Housing behind a servo motor's stator, 8,000 a year. Datum: stator's rear face and shaft axis, z rearward, +x toward connectors; "x4" means every 90°.

- Stator: recess 103.0 across, 2 deep; M5 screws x4 at (49, 29), reaching in 13; 8 mm pin at (-49, 29), 6.5 long. Windings: 52 to 98.5 across, to z 15.
- Sockets pass through to z 25.6: 13.6 square at radius 37, 150°; 7 x 5.6 at radius 37.5, 210°.
- Sliding bearing 35 x 11 from z 5.8, then 2.2 of washers.
- Rotor, turning: 45 across to z 3; its shaft 25 across to z 3.5, and 12 across where it passes on to the encoder.
- Encoder 50 across, z 27.9 to 54.9; its M3 screws at (0, ±32), z 26.
- M23 receptacles, spigots 18 across, at y ±18, z 33; M2.5 screws on 19.8 squares.
- M4 earth screw; cover with a lip 97.4 across, reaching in to z 54, M3 x4 at (49, -29).

Outline: 110 square, corners cut through (55, 34), (38, 38), (34, 55); 113 at most. Loads: 222 N radial, 60 N axial. Splashed.

One A380 die casting does the work of a bearing shield and an encoder can. A 3 mm wall at z 19 splits it into a winding room and an encoder room, with the bearing hub standing forward into the first. Six ribs brace the hub. The seat is 35 H7, so the bearing can slide.

The sockets get windows with 1 mm of play and 10 degrees of flare, so the stator finds its way in. The housing is 56 mm long, just past the encoder's end at 54.9.

The outside starts 0.7 mm proud of the stator. Its 0.7 degree draft takes that back over the length, so the cover end is level with the 110 mm outline.

The connector side is milled to one flat pad at 54.5 mm. A slide in the die forms a notch beside each port, to thin the lobe there. Ribs behind the inner connector screws keep their holes blind, and so watertight. The lobes are cored behind the M5 threads, to avoid thick metal.

The model, in FreeCAD:

```python
"""Rear housing."""

import math
import FreeCAD as App
import Part
from FreeCAD import Vector

FRAME = 110
LOBE_TIP = 34  # from the middle of a side to where the recess wall meets it
RECESS = 38  # inner corner of a recess, from both middle planes
LOBE_R = 6
LOBE_OUT, LOBE_ASIDE = 49, 29  # centre of a lobe
TIE_SPOT = (LOBE_OUT, LOBE_ASIDE)  # four lobes in a pinwheel take the tie screws
FREE_SPOT = (LOBE_OUT, -LOBE_ASIDE)  # the other four take the cover screws
PIN_SPOT = (-LOBE_OUT, LOBE_ASIDE)  # the free lobe that also takes the pin
STOCK = 0.5  # on faces that are machined
BORE_STOCK = 0.3  # at the mouth of a cored bearing seat
DRAFT = 1.5
CORE_DRAFT = 2
CAST_R = 1  # inside corners
LEAD_IN = 0.5  # chamfer of seats and shaft ends
SPIGOT_D, SPIGOT_H, SPIGOT_LEAD = 102.9, 1.8, 0.4  # centres each casting in the stack
ROOM_D = 100  # room for the coil ends
RIB_T = 2.5
PIN_D = 8
PIN_HOLE_DEPTH = 8
LOBE_CORE_D, HEEL_CORE_D, HEEL_SPOT = 7.5, 4, (51.3, 21)  # cored holes in a lobe and at its heel
REAR_OD = 35
SLIDING_PLAY = 0.02
POWER_R = 37
POWER_ANGLE = 150
POWER_SOCKET = (13.6, 13.6, 13)
PTC_R = 37.5
PTC_ANGLE = 210
PTC_SOCKET = (7, 5.6, 13)
SOCKET_R = 1
HOUSING_L, HOUSING_PROUD, HOUSING_DRAFT = 56, 0.7, 0.7
SHELL_INSIDE = 51.5
SHELL_QUARTER = [(SHELL_INSIDE, 18.3, 3), (44, 22.8, 8), (39.5, 31.5, 8), (32, 42.5, 3), (23.5, 44, 3), (23, SHELL_INSIDE, 2.5)]  # mouth of the encoder's room
SHELL_DRAFT = 1.6
WALL_Z, WALL_T, WALL_HOLE = 19, 3, 18  # bearing wall
REAR_HUB_D, REAR_HUB_Z, HOUSING_RIBS, HOUSING_RIB_H = 43, 4.5, 6, 3
WINDOW_PLAY, WINDOW_DRAFT = 1, 10  # round the stator's sockets, with a lead-in
BOSS_D, BOSS_Z = 8, 26
EARTH_R = 42.5
EARTH_ANGLE = 126
EARTH_Z = 32
TIE_D = 5
TIE_TAP = 17
SMALL_TAP = 9  # depth of the cover's M3 and the earth's M4 threads
TIE_CORE_Z, FREE_CORE_Z, HEEL_CORE_Z = 21, 42, 17.5  # floors of the cored holes in the lobes
DEEP_CORE_D, DEEP_CORE_ASIDE = 7, 30
PAD_CORE_SHORT = 14  # on the connector side they end this far from the ports' centres
PAD_X, PAD_W = 54.5, 28  # connector pad
SAVER_X, SAVER_Y, SAVER_L, SAVER_R, SAVER_DRAFT = 44, 31.2, 23, 2, 3  # between those cores a notch thins both lobes
PORT_D, PORT_Y, PORT_Z, PORT_DEPTH = 18.5, 18, 33, 17  # leaves 8 between two coupling nuts of 28
PORT_SCREW_D, PORT_SQUARE, PORT_TAP = 2.5, 19.8, 6  # M23 flange pattern
PORT_RIB_X, PORT_RIB_W, PORT_RIB_Z = 45.8, 5, 46  # ribs that keep those holes blind
WING_SCREW_R = 32
UP, DOWN = Vector(0, 0, 1), Vector(0, 0, -1)


def lean(depth, angle):
    """How far a face moves aside over depth at that angle."""
    return depth * math.tan(math.radians(angle))


def polar(radius, angle):
    return radius * math.cos(math.radians(angle)), radius * math.sin(math.radians(angle))


def turned(spot, angle):
    """A corner (x, y) or (x, y, radius), turned about the axis."""
    c, s = polar(1, angle)
    return (spot[0] * c - spot[1] * s, spot[0] * s + spot[1] * c, *spot[2:])


def pinwheel(spot):
    return [turned(spot, 90 * k) for k in range(4)]


def on_xy(x, y, level):
    return Vector(x, y, level)


def on_xz(x, y, level):
    return Vector(x, level, y)


def on_yz(x, y, level):
    return Vector(level, x, y)


def outline(corners, plane=on_xy, level=0, grow=0):
    """A wire through corners (x, y), rounded where they are (x, y, radius).

    To grow, the corners must run counterclockwise.
    """
    bends = []
    for k, (x, y, *radius) in enumerate(corners):
        last, following = corners[k - 1], corners[(k + 1) % len(corners)]
        before = Vector(x - last[0], y - last[1], 0).normalize()
        after = Vector(following[0] - x, following[1] - y, 0).normalize()
        turn = before.x * after.y - before.y * after.x
        both, share = before + after, 1 + before.dot(after)
        spot = Vector(x, y, 0) + Vector(both.y, -both.x, 0) * (grow / share)
        if radius:
            r = radius[0] + math.copysign(grow, turn) * (1 if grow >= 0 else -1) * (1 if grow >= 0 else 1) if grow >= 0 else radius[0] - math.copysign(-grow, turn)
            reach = r * abs(turn) / share
            inward = (after - before).normalize()
            middle = spot + inward * (r * (2 / both.Length - 1))
            bends.append([spot - before * reach, middle, spot + after * reach])
        else:
            bends.append([spot])
    bends = [[plane(p.x, p.y, level) for p in bend] for bend in bends]
    edges = []
    for k, bend in enumerate(bends):
        edges.append(Part.LineSegment(bends[k - 1][-1], bend[0]).toShape())
        if len(bend) == 3:
            edges.append(Part.Arc(*bend).toShape())
    return Part.Wire(edges)


def drafted(corners, start, end, angle, plane=on_xy, grow=0):
    """A solid from level start to level end that narrows at that angle."""
    far = grow - lean(abs(end - start), angle)
    return Part.makeLoft([outline(corners, plane, start, grow), outline(corners, plane, end, far)], True, True)


def drafted_round(spot, radius, start, end, angle):
    depth = abs(end - start)
    return Part.makeCone(radius, radius - lean(depth, angle), depth, Vector(*spot, start), UP if end > start else DOWN)


def turned_solid(half):
    """Revolves a half section (radius, z)."""
    return Part.Face(outline(half, on_xz)).revolve(Vector(0, 0, 0), UP, 360)


def rectangle(x, y, length, width, radius):
    """Rounded corners of a rectangle whose low corner is (x, y)."""
    return [(x, y, radius), (x + length, y, radius), (x + length, y + width, radius), (x, y + width, radius)]


def mirrored(half):
    """Corners above the x axis, completed by their mirror image below it."""
    return [(x, -y, *radius) for x, y, *radius in half] + half[::-1]


BODY_CORNERS = [turned(corner, 90 * k) for k in range(4) for corner in ((FRAME / 2, LOBE_TIP, LOBE_R), (RECESS, RECESS, LOBE_R), (LOBE_TIP, FRAME / 2, LOBE_R))]
SHELL_CORNERS = [turned(corner, 90 * k) for k in range(4) for corner in SHELL_QUARTER]
HEEL_SPOTS = [spot for heel in mirrored([HEEL_SPOT]) for spot in pinwheel(heel)]
HOUSING_CORES = [  # those that start at the front face
    ([PIN_SPOT], LOBE_CORE_D, FREE_CORE_Z),
    ([turned((LOBE_OUT, -DEEP_CORE_ASIDE), angle) for angle in (90, 270)], DEEP_CORE_D, FREE_CORE_Z),
    ([(LOBE_OUT, -DEEP_CORE_ASIDE)], DEEP_CORE_D, PORT_Z - PAD_CORE_SHORT),
    (HEEL_SPOTS, HEEL_CORE_D, HEEL_CORE_Z),
]
EARTH_SPOT = polar(EARTH_R, EARTH_ANGLE)
WING_SPOTS = [(0, WING_SCREW_R), (0, -WING_SCREW_R)]
PORT_SPOTS = [(PORT_Y, PORT_Z), (-PORT_Y, PORT_Z)]  # power, feedback
PORT_SCREW_SPOTS = [(y + a, z + b) for y, z in PORT_SPOTS for a, b in pinwheel((PORT_SQUARE / 2, PORT_SQUARE / 2))]
PORT_RIBS_Y = [PORT_Y - PORT_SQUARE / 2, PORT_SQUARE / 2 - PORT_Y]  # the outer rows of screws stand in the lobes


def socket_hole(radius, angle, size, play):
    """The corners of a hole round one of the stator's sockets."""
    length, width = size[0] + 2 * play, size[1] + 2 * play
    return [turned(corner, angle) for corner in rectangle(radius - length / 2, -width / 2, length, width, SOCKET_R + play)]


def spigot_cut(face, way):
    """Half section of what is turned off a casting's seat at z = face; its spigot points along way."""
    r, top = SPIGOT_D / 2, face + way * SPIGOT_H
    return [(FRAME, face), (r, face), (r, top - way * SPIGOT_LEAD), (r - SPIGOT_LEAD, top), (ROOM_D / 2 - 1, top), (ROOM_D / 2 - 1, top + way), (FRAME, top + way)]


def rib(hub_d, floor, height):
    """From a hub to the wall of the room, along +x: drafted, with a round top and filleted roots."""
    foot, sunk = RIB_T / 2 + 1.5 * CAST_R, floor - math.copysign(CAST_R, height)
    half = [(foot, sunk), (foot, floor), (RIB_T / 2, floor, CAST_R), (RIB_T / 2 - lean(abs(height), CORE_DRAFT), floor + height, CAST_R)]
    section = outline(half + [(-y, *rest) for y, *rest in half[::-1]], on_yz, hub_d / 2 - CAST_R)
    return Part.Face(section).extrude(Vector((ROOM_D - hub_d) / 2 + 2 * CAST_R, 0, 0))


def saver_notch():
    """Beside a connector's flange, open to the pad and to the corner recess."""
    corners = rectangle(SAVER_Y, PORT_Z - SAVER_L / 2, SAVER_L / 2, SAVER_L, SAVER_R)
    notch = drafted(corners, SAVER_X, FRAME / 2 + 1, -SAVER_DRAFT, on_yz)
    return notch.makeFillet(CAST_R, [e for e in notch.Edges if e.BoundBox.XMax < SAVER_X + 0.01])


def housing_casting():
    face, back, wall_back = -STOCK, HOUSING_L + STOCK, WALL_Z + WALL_T
    spigot, spigot_top, seat = SPIGOT_D / 2 + STOCK, face - SPIGOT_H, REAR_OD / 2 - BORE_STOCK
    front_room = [
        (0, spigot_top), (ROOM_D / 2, spigot_top), (ROOM_D / 2 - lean(WALL_Z - spigot_top, CORE_DRAFT), WALL_Z, CAST_R),
        (REAR_HUB_D / 2 + lean(WALL_Z - REAR_HUB_Z, CORE_DRAFT), WALL_Z, CAST_R), (REAR_HUB_D / 2, REAR_HUB_Z, CAST_R), (seat, REAR_HUB_Z),
        (seat - lean(WALL_Z - REAR_HUB_Z, DRAFT), WALL_Z - STOCK, CAST_R), (WALL_HOLE / 2 + lean(WALL_T, 2 * CORE_DRAFT), WALL_Z - STOCK),
        (WALL_HOLE / 2, wall_back), (0, wall_back),
    ]
    one_rib, notch = rib(REAR_HUB_D, WALL_Z, -HOUSING_RIB_H), saver_notch()

    casting = drafted(BODY_CORNERS, face, back, HOUSING_DRAFT, grow=HOUSING_PROUD)
    casting = casting.fuse(drafted_round((0, 0), spigot + lean(SPIGOT_H, 2 * DRAFT), face, spigot_top, 2 * DRAFT)).removeSplitter()  # spigot
    casting = casting.cut(turned_solid(front_room))  # leaves the bearing hub
    shell = drafted(SHELL_CORNERS, back, wall_back, SHELL_DRAFT)  # the encoder's room
    shell = shell.makeFillet(CAST_R, [e for e in shell.Edges if e.BoundBox.ZMax < wall_back + 0.01])
    casting = casting.cut(shell)
    casting = casting.fuse([one_rib.rotated(Vector(0, 0, 0), UP, 360 / HOUSING_RIBS * k) for k in range(HOUSING_RIBS)]).removeSplitter()

    for spots, top in ((WING_SPOTS, BOSS_Z), ([EARTH_SPOT], EARTH_Z)):  # bosses for the tether and the earth lead
        foot = BOSS_D / 2 + lean(top - wall_back, CORE_DRAFT)
        casting = casting.fuse([drafted_round(spot, foot, wall_back, top, CORE_DRAFT) for spot in spots]).removeSplitter()
        centres = [Vector(*spot, wall_back) for spot in spots]
        roots = [e for e in casting.Edges if isinstance(e.Curve, Part.Circle) and any(e.Curve.Center.distanceToPoint(c) < 0.01 for c in centres)]
        casting = casting.makeFillet(CAST_R, roots)

    for socket in ((POWER_R, POWER_ANGLE, POWER_SOCKET), (PTC_R, PTC_ANGLE, PTC_SOCKET)):  # windows
        casting = casting.cut(drafted(socket_hole(*socket, WINDOW_PLAY), wall_back, WALL_Z, -WINDOW_DRAFT))

    port_ribs = []  # ribs behind the connector screws
    for y in PORT_RIBS_Y:
        corners = rectangle(PORT_RIB_X, y - PORT_RIB_W / 2, SHELL_INSIDE - PORT_RIB_X + CAST_R, PORT_RIB_W, CAST_R)
        port_ribs.append(drafted(corners, PORT_RIB_Z, wall_back, -HOUSING_DRAFT))
    casting = casting.fuse(port_ribs).removeSplitter()
    casting = casting.cut([notch, notch.mirror(Vector(0, 0, 0), Vector(0, 1, 0))])

    cores = []
    pad_side, *others = pinwheel((LOBE_OUT, DEEP_CORE_ASIDE))
    for spots, bottom in ((others, TIE_CORE_Z), ([pad_side], PORT_Z + PAD_CORE_SHORT)):  # the tie lobes are cored from the rear
        cores += [drafted_round(spot, DEEP_CORE_D / 2, back, bottom, DRAFT) for spot in spots]
    for spots, d, bottom in HOUSING_CORES:
        cores += [drafted_round(spot, d / 2, face, bottom, DRAFT) for spot in spots]
    return casting.cut(cores)


seat = (REAR_OD + SLIDING_PLAY) / 2
seat_cut = [(0, REAR_HUB_Z), (seat + LEAD_IN, REAR_HUB_Z), (seat, REAR_HUB_Z + LEAD_IN), (seat, WALL_Z), (0, WALL_Z)]
housing = housing_casting()
for section in (seat_cut, spigot_cut(0, -1)):
    housing = housing.cut(turned_solid(section))
housing = housing.cut(Part.makeBox(2 * FRAME, 2 * FRAME, FRAME, Vector(-FRAME, -FRAME, HOUSING_L)))  # gasket face

holes = [Part.makeCylinder(TIE_D / 2, TIE_TAP, Vector(x, y, 0)) for x, y in pinwheel(TIE_SPOT)]
holes.append(Part.makeCylinder(PIN_D / 2, PIN_HOLE_DEPTH, Vector(*PIN_SPOT, 0)))
holes += [Part.makeCylinder(3 / 2, SMALL_TAP, Vector(x, y, HOUSING_L), DOWN) for x, y in pinwheel(FREE_SPOT)]  # M3 for the cover
for spots, top, thread, depth in ((WING_SPOTS, BOSS_Z, 3, BOSS_Z - WALL_Z), ([EARTH_SPOT], EARTH_Z, 4, SMALL_TAP)):
    holes += [Part.makeCylinder(thread / 2, depth, Vector(x, y, top), DOWN) for x, y in spots]
housing = housing.cut(holes)

pad = Part.makeBox(FRAME / 2 + HOUSING_PROUD - PAD_X, FRAME, PAD_W, Vector(PAD_X, -FRAME / 2, PORT_Z - PAD_W / 2))  # connector pad
housing = housing.cut(pad)
ports = [Part.makeCylinder(PORT_D / 2, PORT_DEPTH, Vector(PAD_X, y, z), Vector(-1, 0, 0)) for y, z in PORT_SPOTS]
ports += [Part.makeCylinder(PORT_SCREW_D / 2, PORT_TAP, Vector(PAD_X, y, z), Vector(-1, 0, 0)) for y, z in PORT_SCREW_SPOTS]
housing = housing.cut(ports)

result = housing.removeSplitter()
Part.show(result)
```
